At the top of a burette a steel rack rises out of the housing inside a rubber bellows, and this part closes the bellows and ties it to the rack through 96 mm of travel. The rack ends in a shoulder 7.95 mm across with an M6 stud 14 mm long above it; measured from that shoulder, the bellows' end wall must be held between 13.5 and 16.5 mm, has a 15.6 mm hole and a flat top 24.4 mm across, and leaves a space 22.8 mm wide just below. The bellows is already over the rack when the part is fitted from above, and pulls on it only lightly. Splashes of reagent must not get through to the rack, at 15 to 40 °C, and 2,000 are needed each year.

Rubber has to be gripped tightly here, but fitted from above without tools inside the bellows. I turn the cap from acetal rod, which takes a clean thread and has a slippery surface for the rubber. Strong acids and bleach attack acetal, so splashes should be wiped off.

The bellows' end wall sits in a groove 3 mm wide with a 16 mm neck, which stretches its 15.6 mm hole slightly and so seals it. Below the groove is a 20 mm rim that stops the rubber from pulling off. A cone leads up to this rim from a 12 mm hub, so the cap spreads the hole as it is pushed down and the rubber snaps in behind.

The top flange is 23.6 mm across and covers nearly all of the bellows' flat face. Its upper edge is rounded.

The M6 thread is 16 mm deep, enough for the whole stud, and the hole is blind. The 2.5 mm left above it keeps splashes off the rack's end.

The part in build123d (millimetres):

```python
"""Rack cap."""

from build123d import *

STUD_D = 6
STUD_PITCH = 1
TAP_DEPTH = 16
CORE_DEPTH = 17.5
CAP_R, CAP_T, CAP_NECK_R, CAP_NECK, CAP_H, CAP_RIM_R, CAP_HUB_R = 11.8, 3.5, 8, 3, 20, 10, 6


def section(points):
    """A half section through z from (r, z) points; a third number rounds that corner."""
    with BuildSketch() as sketch:
        Polygon(*[p[:2] for p in points], align=None)
        for r, z, radius in [p for p in points if len(p) == 3]:
            fillet(sketch.vertices().sort_by_distance((r, z, 0))[0], radius)
    return Plane.XZ * sketch.face()


def rod(points):
    """The half section of a solid piece with this outside."""
    return section([(0, points[0][1]), *points, (0, points[-1][1])])


def drilled(d, depth, point=True):
    """The half section of a hole that goes down from z = 0."""
    return section([(0, 0), (d / 2, 0), (d / 2, -depth), (0, -depth - point * 0.3 * d)])


def hole(at, way, d, depth, point=True):
    return Plane(at, z_dir=-Vector(way)) * Solid.revolve(drilled(d, depth, point), 360, Axis.Z)


def tapped(at, way, d, core, depth, core_depth, point=False):
    return [hole(at, way, d, depth, False), hole(at, way, core, core_depth, point)]


CAP_GROOVE = CAP_H - CAP_T - CAP_NECK

with BuildPart() as cap:
    revolve(rod([(CAP_HUB_R, 0), (CAP_HUB_R, CAP_GROOVE - 4), (CAP_RIM_R, CAP_GROOVE - 1), (CAP_RIM_R, CAP_GROOVE), (CAP_NECK_R, CAP_GROOVE), (CAP_NECK_R, CAP_H - CAP_T),
                 (CAP_R, CAP_H - CAP_T), (CAP_R, CAP_H, 1.5), (CAP_R - 2, CAP_H)]), Axis.Z)
    add(tapped((0, 0, 0), (0, 0, 1), STUD_D, STUD_D - STUD_PITCH, TAP_DEPTH, CORE_DEPTH), mode=Mode.SUBTRACT)

result = cap.part
```
